- Joins a bought joystick's lever to the thumb tip and closes the hole in the controller's face.
- Datum: the joystick's pivot, z up along the lever.
- Lever: 3 mm acetal with a flat 1.1 mm from its axis, from z 4 to z 12.
- Joystick frame: its top corners reach 9.9 mm from the pivot and lie no higher than z 2.5. It stands on a circuit board whose top is at z -7.5; the dome must clear both at full tilt.
- Case: a spherical seat of radius 12.6 mm round the pivot, with a flat underside at z 5.2 and a 21 mm gate with 8.5 mm corner radii.
- Motion: 25° each way. The case must stop it there, before the joystick's own end at 30°.
- Thumb tip: its socket is 4.9 mm wide and covers z 23.1 to 25.1; a 1.4 × 5 mm screw passes its 1 mm floor.
- Thumb: 15 N sideways at z 27.
- 100,000 a year.

One ABS moulding does three jobs: cover, neck and stop.

The dome has a radius of 12.2 mm, 0.4 mm inside the case's seat, and a 1.1 mm wall. At its rim a brim widens to 13.4 mm radius. Its top is a cone that lies flat against the case's underside at 25°, so the case stops a hard thumb before the joystick's own end does. On the other side the brim's lower edge, at z -1.5, then swings down to 13.4 sin 25° + 1.5 cos 25° = 7.0 mm below the pivot, 0.5 mm clear of the circuit board.

The neck tapers from 5.2 to 4.7 mm and ends at z 25.1. At its root the thumb makes 15 N × 15 mm = 225 N·mm; over 13 mm³ that is 17 MPa, which ABS bears. The neck is cored from below and has a 1.1 mm hole for the tip's screw on top.

Inside, a socket with a matching flat keeps the dome from turning on the lever. It grips by 0.06 mm over the last 2.9 mm and opens below for easy fitting. Six 1 mm ribs tie the socket to the dome and end at z 7, clear of the joystick's frame.

The model, in FreeCAD:

```python
"""Stick dome. About the stick's pivot. The front case keeps it on its lever and stops its brim, so that a hard thumb doesn't bend the lever against the module's own end."""

import math
import FreeCAD as App
import Part
from FreeCAD import Vector

DRAFT = 1  # on walls and bosses
CORE_DRAFT = 0.6  # on ribs, deep cores and bores
SCREW_PILOT = 1.1
STICK_Z = 3  # the pivot's height over the case's seam; WELL_UNDER, the case's underside, is measured from that seam too
STICK_TILT = 25
DOME_R, DOME_WALL, NECK_D, NECK_H = 12.2, 1.1, 4.8, 23.1
DOME_RIBS, DOME_RIB_W, DOME_RIB_Z, DOME_RIB_R = 6, 1, 7, 0.3  # under its crown, clear of the module at full tilt
WELL_UNDER, BRIM_R, BRIM_Z = 8.2, 13.4, -1.5  # the dome's brim lands under the well at full tilt
LEVER_D, LEVER_FLAT, LEVER_H, LEVER_SOCKET, LEVER_GRIP = 3, 1.1, 12, 7, 0.06
TIP_SOCKET, TIP_FLOOR, TIP_SCREW_L = 2, 1, 5


def lean(height, degrees=DRAFT):
    """How far a drafted wall moves over that height."""
    return abs(height) * math.tan(math.radians(degrees))


def post(d, z0, z1, draft=DRAFT):
    """A boss or core pin, d across at z0, that narrows toward z1."""
    return Part.makeCone(d / 2, d / 2 - lean(z1 - z0, draft), abs(z1 - z0), Vector(0, 0, z0), Vector(0, 0, z1 - z0))


def pin(d, z0, z1):
    """A plain cylinder between two heights."""
    return Part.makeCylinder(d / 2, abs(z1 - z0), Vector(0, 0, min(z0, z1)))


def pilot(d, z0, z1):
    """The hole for a thread-forming screw, with a lead-in at z0."""
    return pin(d, z0, z1).fuse(post(d + 0.5, z0, z0 + math.copysign(0.3, z1 - z0), 42))


def turned(points):
    """A profile of radius and height turned about z."""
    corners = [Vector(r, 0, z) for r, z in points]
    face = Part.Face(Part.makePolygon(corners + corners[:1]))
    return face.revolve(Vector(0, 0, 0), Vector(0, 0, 1), 360)


def lever_section(z, grip=0.0, grow=0.0):
    """The stick's lever, with a flat that clocks the dome."""
    r, flat = (LEVER_D - grip) / 2 + grow, LEVER_FLAT + grow
    y = math.sqrt(r**2 - flat**2)
    a, b = Vector(flat, y, z), Vector(flat, -y, z)
    return Part.Wire([Part.Arc(a, Vector(-r, 0, z), b).toShape(), Part.LineSegment(b, a).toShape()])


def rib_section(z, inset=0.0):
    """A rib along +x, drawn in by inset."""
    x0, x1, y = LEVER_D / 2 + inset, LEVER_D / 2 + DOME_R - inset, DOME_RIB_W / 2 - inset
    return Part.makePolygon([Vector(x0, -y, z), Vector(x1, -y, z), Vector(x1, y, z), Vector(x0, y, z), Vector(x0, -y, z)])


def brim_height(r):
    """The top of the dome's brim, a cone that lies flat under the well at full tilt."""
    tilt = math.radians(STICK_TILT)
    return (WELL_UNDER - STICK_Z - r * math.sin(tilt)) / math.cos(tilt)


mouth, seat, top = LEVER_H - LEVER_SOCKET, LEVER_H - 2.9, NECK_H + TIP_SOCKET
inner, deep = DOME_R - DOME_WALL, top + TIP_FLOOR - TIP_SCREW_L - 0.6
rim = brim_height(DOME_R)

dome = Part.makeSphere(DOME_R).cut(Part.makeSphere(inner))
dome = dome.common(Part.makeBox(2 * BRIM_R, 2 * BRIM_R, BRIM_R, Vector(-BRIM_R, -BRIM_R, rim)))
dome = dome.fuse(turned([(inner, rim), (inner + 0.6, BRIM_Z), (BRIM_R, BRIM_Z), (BRIM_R - 0.03, brim_height(BRIM_R - 0.03)), (DOME_R, rim)]))
dome = dome.fuse(post(NECK_D + 0.4, inner - 0.1, top))
neck_edges = [e for e in dome.Edges if isinstance(e.Curve, Part.Circle) and inner < e.CenterOfMass.z < DOME_R]
dome = dome.makeFillet(1, neck_edges)

# they tie the lever's socket to the dome
rib = Part.makeLoft([rib_section(inner), rib_section(DOME_RIB_Z, lean(inner - DOME_RIB_Z, CORE_DRAFT))], True)
ball = Part.makeSphere(DOME_R - DOME_WALL / 2)
ribs = [
    rib.rotated(Vector(0, 0, 0), Vector(0, 0, 1), (i + 0.5) * 360 / DOME_RIBS).common(ball)
    for i in range(DOME_RIBS)
]
dome = dome.fuse([post(NECK_D + 0.8, inner, mouth - 0.4)] + ribs)

# where ribs, socket and dome meet, without the ribs' own long lower edges
rib_edges = [
    e
    for e in dome.Edges
    if all(DOME_RIB_Z - 0.01 < v.Z < inner - 0.01 for v in e.Vertexes)
    and (e.CenterOfMass.z > DOME_RIB_Z + 0.01 or e.Length < DOME_RIB_W)
]
dome = dome.makeFillet(DOME_RIB_R, rib_edges)

socket = Part.Face(lever_section(seat, LEVER_GRIP)).extrude(Vector(0, 0, LEVER_H - seat))
socket_mouth = Part.makeLoft(
    [lever_section(seat, LEVER_GRIP), lever_section(mouth - 0.4, LEVER_GRIP, lean(seat - mouth + 0.4, CORE_DRAFT))], True
)
dome = dome.cut([socket, socket_mouth])
dome = dome.cut(post(LEVER_D + 0.6, mouth - 0.4, mouth, 42))
dome = dome.cut(post(1.9, LEVER_H, deep - 1, CORE_DRAFT))  # cores out the neck
dome = dome.cut(pilot(SCREW_PILOT, top, deep))

result = dome
Part.show(result)
```
